- Carries one end of a rack upright inside a cabinet body and lets it slide fore and aft.
- Datum: front plane of the body, and the inner face of the floor or roof it stands on.
- It lies against the inner side faces of two posts. The front post ends at 40, the rear one starts at 415 and ends at 445.
- The upright is held by two M6 screws, 55 apart and 52 from the floor or roof. They pass into a tapped plate 73 x 18 on the rail's far side.
- Travel wanted: at least 200.
- Load: a quarter of 60 kg of gear, about 150 N.
- Installers also want places to tie cables along it.
- Four per cabinet, left and right, top and bottom: 12,000 a year.

Both screws can share one slot. At 330 between end centres, less their pitch of 55, it gives 275 of travel. The slot is 6.6 wide for M6.

The rail is an angle of 1.52 DC01, 396 long. That laps the front post by 8 and the rear post by 13 for welding. A 20 mm foot is welded to the floor or roof, so the 150 N goes into the body along the whole length.

The upright leg is 78 high. Above the slot, at 68, run thirteen 6.6 holes at 25 pitch for cable ties. The tapped plate reaches up to 61, so it never covers them.

The piece is symmetrical end for end, and one part fits all four places. It is punched on a turret, folded once and coated with the welded body.

The part in CadQuery (millimetres):

```python
"""Depth rail.

The origin is at mid-length, 230 behind the body's front plane, where the floor or roof meets the posts' inner side faces.
X runs fore and aft, Y away from that floor or roof, Z into the cabinet.
"""

import cadquery as cq

HEIGHT = 639
SHELL_H = 631
MID = HEIGHT / 2
FOOT = (HEIGHT - SHELL_H) / 2
T = 1.52
BEND_R = 1.5
M6_HOLE = 6.6
SCREW_Z = 262
RAIL_L = 396
RAIL_H = 78
RAIL_LIP = 20
RAIL_SLOT = 330
RAIL_SLOT_H, TIE_H, TIE_PITCH, TIES = MID - SCREW_Z - FOOT - T, 68, 25, 13

bend = BEND_R + T  # outside radius of the fold

rail = (
    cq.Workplane("YZ")
    .moveTo(0, RAIL_LIP)
    .lineTo(0, bend)
    .tangentArcPoint((bend, 0), relative=False)
    .lineTo(RAIL_H, 0)
    .lineTo(RAIL_H, T)
    .lineTo(bend, T)
    .tangentArcPoint((T, bend), relative=False)
    .lineTo(T, RAIL_LIP)
    .close()
    .extrude(RAIL_L / 2, both=True)
)

slot = (
    cq.Workplane("XY")
    .center(0, RAIL_SLOT_H)
    .slot2D(RAIL_SLOT + M6_HOLE, M6_HOLE)
    .extrude(T)
)
ties = (
    cq.Workplane("XY")
    .center(0, TIE_H)
    .rarray(TIE_PITCH, 1, TIES, 1)
    .circle(M6_HOLE / 2)
    .extrude(T)
)

result = rail.cut(slot).cut(ties)
```
